Each side of a robot's chassis has a removable skirt, an ABS plate of about 0.4 kg, which closes a hatch. Two of these parts hold each skirt. It must come off downward, after one screw at each part is removed from below.

Positions: x from the robot's middle, z above the ground.
- The skirt's inner face is at x 270.1.
- The side panel is 3 mm thick, with its outside at x 270. Its hatch opening ends at z 216, and the panel goes on above.
- A sheet-metal floor has its underside at z 147 and ends at x 261. It holds an M4 nut at x 252.
- Load: a pull of 50 N outward at the top of the skirt, for each part.
- Spray and road dirt.
- 240 a year.

With one screw at the bottom, the top has to hold by shape. The part is therefore an L with a hook: it reaches up behind the side panel, and its foot is screwed under the floor.

I print it in ABS so that it can be solvent-bonded to the skirt. It lies on its side in the printer, so the layers follow the profile and the hook isn't pulled apart between them.

The rib is 20 mm wide and 7 mm thick. Above z 215 it steps back to 3.5 mm and passes 0.5 mm behind the panel, up to z 226: a 10 mm overlap. With only 0.1 mm there the skirt might not go on, or might jam: an ABS print is easily 0.2 mm out, and paint and road dirt take up room too. The 50 N acts about 6 mm above the step, and 300 N mm over 41 mm³ is 7.3 MPa, which ABS bears easily. The tip is bevelled to find its way in. The foot is 8 mm thick with a 4.5 mm hole, and the rib passes the floor's edge with 2 mm to spare.

The model, in CadQuery:

```python
"""Skirt rib."""

import cadquery as cq

WALL = 3  # formed and printed covers
SEAM = 1  # gap between covers
HOOK_ROOM = 0.5  # between hook and side panel, for print error, paint and dirt
CHASSIS = (270, 380, 80)  # half width, half length, corner radius
HATCH_TOP = 216
SKIRT_RIB, SKIRT_HOOK, SKIRT_SCREW_AT = (20, 7, 8), 10, (252, 105)  # a rib's width, depth and foot; how far it hooks up behind the panel
GUARD_Z = (147, 260)


def make_skirt_rib():
    """Bonded to the skirt: its tip hooks up behind the side panel, and its foot is screwed under the splash guard."""
    (width, depth, foot), face, floor, x = SKIRT_RIB, CHASSIS[0], GUARD_Z[0], SKIRT_SCREW_AT[0]
    back, hook, tip = face - depth, face - WALL - HOOK_ROOM, HATCH_TOP + SKIRT_HOOK
    rib = (
        cq.Workplane("XZ")
        .polyline([(x - 8, floor - foot), (face, floor - foot), (face, HATCH_TOP - SEAM), (hook, HATCH_TOP - SEAM), (hook, tip - 4), (hook - 2, tip), (back, tip), (back, floor), (x - 8, floor)])
        .close()
        .extrude(width / 2, both=True)
        .edges(cq.selectors.NearestToPointSelector((back, 0, floor)))
        .fillet(1)
    )
    hole = cq.Workplane("XY", origin=(x, 0, floor - foot)).circle(4.5 / 2).extrude(foot)
    return rib.cut(hole)


result = make_skirt_rib()
```
